- Seals and grips a cable where it enters a servo motor's casing; water jets from outside, about 95 °C at the wall.
- Datum: the machined pad on the casing, z = 0, outward positive.
- Pad: only 8.5 mm wide one way. A 4.8 mm hole leads through 4 to 5.5 mm of wall.
- Cable: 6 mm jacket, which must end before the wall. Only its cores go on, in a bundle up to 2.9 mm thick, past the hole's metal edge.
- A metal ring, 7.2 mm bore and 1 mm thick, lies on the pad.
- A screwed-down plastic outlet covers it: pocket 9.6 mm across from z = 1 to 7.5, then a 7.9 mm mouth to z = 10.
- The cable may be bent sharply outside.
- Two a motor, 40,000 a year.

One rubber piece can seal the pad, grip the jacket and line the hole. Fluororubber keeps its spring at 95 °C, and compression moulding suits the shape, with core pins from both ends.

The foot is 7.2 mm across, to fill the metal ring and lie wholly on the narrow pad. It leaves a sealing face 1.2 mm wide round the hole.

Above the ring the body is 9.4 mm across and stands 8.5 mm high when free. The pocket ends at 7.5 mm, so screwing down the outlet squeezes it by 1 mm. That presses the foot on the pad and closes the 5.8 mm bore on the jacket.

The jacket stops on a shoulder at z = 2. Below it a neck, 6 mm long with a 3.2 mm bore, lines the hole and holds the cores 0.8 mm off its wall. Where the wall is 5.5 mm thick, the neck stands 0.5 mm past the hole's inner edge. A 5.4 mm neck would stop 0.1 mm short and leave that edge bare beside the cores.

A boot, 7.8 mm across, stands 3 mm out of the mouth and eases the cable's bend.

The model, in FreeCAD:

```python
"""Cable bush."""

from math import radians, tan

import FreeCAD as App
import Part
from FreeCAD import Vector

DRAFT = 1
LEAD_IN = 0.3
TOWER_H = 10
CABLE_HOLE = 4.8  # only the cores pass the wall, in the bush's neck
POCKET_H = 7.5
FOOT_D = 7.2
FOOT_H = 1
BUSH_D, BUSH_BORE, BUSH_SQUEEZE = 9.4, 5.8, 1
NECK_BORE, NECK_L, JACKET_AT = 3.2, 6, 2  # the neck covers the hole's inner edge; the jacket ends on a shoulder in the bush
BOOT_D, BOOT_H = 7.8, 13


def lean(height, angle=DRAFT):
    return height * tan(radians(angle))


def section(*points):
    """Half section through the axis, from (radius, z) corners."""
    corners = [Vector(r, 0, z) for r, z in points]
    return Part.Face(Part.makePolygon(corners + corners[:1]))


# Drawn free: the outlet squeezes it onto the pad, and closes it on the jacket by 8%
grip, neck, top = BUSH_BORE / 2, CABLE_HOLE / 2, POCKET_H + BUSH_SQUEEZE
half = section((grip, JACKET_AT), (NECK_BORE / 2, JACKET_AT), (NECK_BORE / 2, -NECK_L), (neck - LEAD_IN, -NECK_L), (neck, 2 * LEAD_IN - NECK_L),
               (neck, 0), (FOOT_D / 2, 0), (FOOT_D / 2, FOOT_H), (BUSH_D / 2, FOOT_H), (BUSH_D / 2 - lean(top), top), (BOOT_D / 2, top),
               (BOOT_D / 2, TOWER_H), (BOOT_D / 2 - 0.2, BOOT_H), (grip, BOOT_H))

result = half.revolve(Vector(0, 0, 0), Vector(0, 0, 1), 360)
Part.show(result)
```
